Gantry legs arrive in two lengths and are joined on site. Design the plate that bridges the joint; one goes on each of two opposite faces.
- Both lengths are 80 mm square tube with 4 mm walls, butted end to end, so the ends carry the weight.
- M12 bolts pass through plate, tube and plate, on the centreline, at 45 and 135 mm above and below the joint. The tube has no sleeves inside; each bolt is tightened to 4 kN.
- The joint takes a bending moment of 250 N m in the plane of the plates.
- The plate may not stand out past the tube's sides. Fitters handle it, and cables run past it.
- 120 a year are needed, for an indoor hall with wet floors.

Two plates share 250 N m, so each takes 125 N m on edge. At 80 mm wide and 10 mm thick that is 125,000 / 10,600 = 12 MPa. The two bolts on each side of the joint are 90 mm apart and pass 2.8 kN each, half of it per plate.

The thickness earns its keep in clamping. Without a sleeve, a bolt pulls on the middle of a hollow wall. The plate covers the full 80 mm and carries the pull to the tube's side walls, 72 mm apart: 4000 x 72 / 4 = 72,000 N mm, or about 56 MPa over the width that each bolt has.

It is laser-cut from S235 to 80 x 360 and painted. Holes of 13.5 mm forgive site drilling. Corners have a 6 mm radius, and the outline is broken by 0.3 mm on both faces for hands and cables.

The part in build123d (millimetres):

```python
"""Splice plate."""

from functools import cache
from build123d import *

THREAD = {4: (0.7, 4.5, 7, 2.8, 3.2), 5: (0.8, 5.5, 8, 3.5, 4.7), 6: (1, 6.6, 10, 4, 5.2), 8: (1.25, 9, 13, 5.3, 6.8),
          10: (1.5, 11, 16, 6.4, 8.4), 12: (1.75, 13.5, 18, 7.5, 10.8), 14: (2, 15.5, 21, 8.8, 12.8),
          16: (2, 17.5, 24, 10, 14.8), 20: (2.5, 22, 30, 12.5, 18)}
PITCH, CLEAR, FLATS, HEAD_H, NUT_H = ({d: row[k] for d, row in THREAD.items()} for k in range(5))
EDGE_BREAK = 0.3  # on cut sheet edges that a hand or a cable meets
COLUMN = 80
CAP_R = 6
SPLICE_L = 360
SPLICE_T = 10
SPLICE_HOLES = (45, 135)
X, Y, Z, O = Vector(1, 0, 0), Vector(0, 1, 0), Vector(0, 0, 1), Vector(0, 0, 0)
LOW = (Align.CENTER, Align.CENTER, Align.MIN)
CUT, BOTH = Mode.SUBTRACT, (-1, 1)


def seat(at, way=Z, across=None):
    """A place whose z points along way and whose x points along across."""
    return Location(Plane(origin=at, x_dir=across or (Y if abs(way.X) > 0.9 else X), z_dir=way))


def length(ends):
    return ends[1] - ends[0]


def middle(ends):
    return (ends[0] + ends[1]) / 2


def pad(xs, ys, zs, r=0, along="z", mode=Mode.ADD):
    """Extrudes a rectangle between these limits; the edges that run along the named axis have radius r."""
    way, across, w, h, deep = {"x": (X, Y, ys, zs, xs), "y": (Y, Z, zs, xs, ys), "z": (Z, X, xs, ys, zs)}[along]
    with BuildSketch(Plane(origin=[middle(v) for v in (xs, ys, zs)], x_dir=across, z_dir=way)) as outline:
        RectangleRounded(abs(length(w)), abs(length(h)), r) if r else Rectangle(abs(length(w)), abs(length(h)))
    extrude(outline.sketch, amount=abs(length(deep)) / 2, both=True, mode=mode)


def slab(w, h, deep, r=0):
    """A plate or a length of flat bar, centred on the z axis, from z = 0."""
    pad((-w / 2, w / 2), (-h / 2, h / 2), (0, deep), r)


def boss(d, spots, way, deep, mode=Mode.ADD):
    with Locations(*[seat(spot, way) for spot in spots]):
        Cylinder(d / 2, deep, align=LOW, mode=mode)


def drill(d, spots, way, deep):
    boss(d, spots, way, deep, CUT)


def break_edges(rims, size):
    """Chamfers these cut edges or outlines; size 0 leaves the blank as it is cut."""
    if size:
        chamfer(list(dict.fromkeys(edge for rim in rims for edge in rim.edges())), size)


def outlines(piece, way, levels=(0, -1)):
    """The outlines of the faces that lie square to way, at these of their levels along it."""
    stacked = piece.faces().filter_by(Axis(O, way)).group_by(Axis(O, way))
    return [face.outer_wire() for level in levels for face in stacked[level]]


@cache
def make_splice_plate(edge=EDGE_BREAK):
    with BuildPart() as plate:
        slab(COLUMN, SPLICE_L, SPLICE_T, CAP_R)
        drill(CLEAR[12], [(0, s * y, 0) for s in BOTH for y in SPLICE_HOLES], Z, SPLICE_T)
        break_edges(outlines(plate, Z), edge)
    return plate.part


result = make_splice_plate()
```
